A drone holds its parcel on a swinging ledge. A servo crank moves the ledge through a short connecting piece, and that piece is needed here, 200 a year.

- It joins two parallel pins, 36.5 mm apart, on faces that lie in one plane.
- Each pin is stainless steel and has a 3.96 mm shoulder, 3.3 mm long, under a 7 mm head.
- It turns freely on both pins while the crank swings 150°.
- With the catch shut it carries 380 N in compression in a hard landing.
- A switch plunger, 2 mm wide, feels its edge about 9 mm from the crank's pin; the switch is set to suit.
- Rain and dust reach it, and it should need no regular care.

Two eyes and a straight edge are all this needs, so it is a flat link, laser cut from 3 mm 7075 plate. The 3.3 mm shoulders then leave 0.15 mm of play on each face, and the pins' heads can't clamp it.

The eyes are drilled to 4 mm after cutting, because they run on the pins and a laser edge is too rough for that. The pressure on each is 380/(3.96 × 3) = 32 MPa.

An 8 mm width leaves 2 mm of metal beside each eye. Buckling is far off: π² × 71,000 × 18/36.5² gives about 9 kN. The long sides are straight and parallel, so the switch meets the same edge wherever it is set.

Tumbling takes off the burrs, but it leaves bare 7075, which corrodes in rain against stainless pins, and the eyes have only 0.04 mm of play before they bind. So after tumbling the link is anodised, 15 µm thick and sealed. The coat narrows each eye by 0.015 mm at most, and 0.025 mm of play remains.

The part in CadQuery (millimetres):

```python
"""Catch link."""

import math
import cadquery as cq

CATCH_PIVOT = (184, 42)
LEVER_L = 16
LEVER_DIP = 40
CRANK_L = 12
SERVO_AXIS = (192, 80)
LEVER_PIN = (CATCH_PIVOT[0] + LEVER_L * math.cos(math.radians(LEVER_DIP)), CATCH_PIVOT[1] - LEVER_L * math.sin(math.radians(LEVER_DIP)))
CRANK_PIN = (SERVO_AXIS[0], SERVO_AXIS[1] - CRANK_L)  # shut, the crank stands 5 degrees past its dead centre, and the load presses it on its stop
LINK_L = math.dist(LEVER_PIN, CRANK_PIN)
LINK_W = 8
LINK_T = 3
LINK_PIN_D = 4  # as drilled, before the link is anodised 15 µm thick and sealed

link = (
    cq.Workplane("XY")
    .center(LINK_L / 2, 0)
    .slot2D(LINK_L + LINK_W, LINK_W)
    .pushPoints([(-LINK_L / 2, 0), (LINK_L / 2, 0)])
    .circle(LINK_PIN_D / 2)
    .extrude(LINK_T)
)

result = link
```
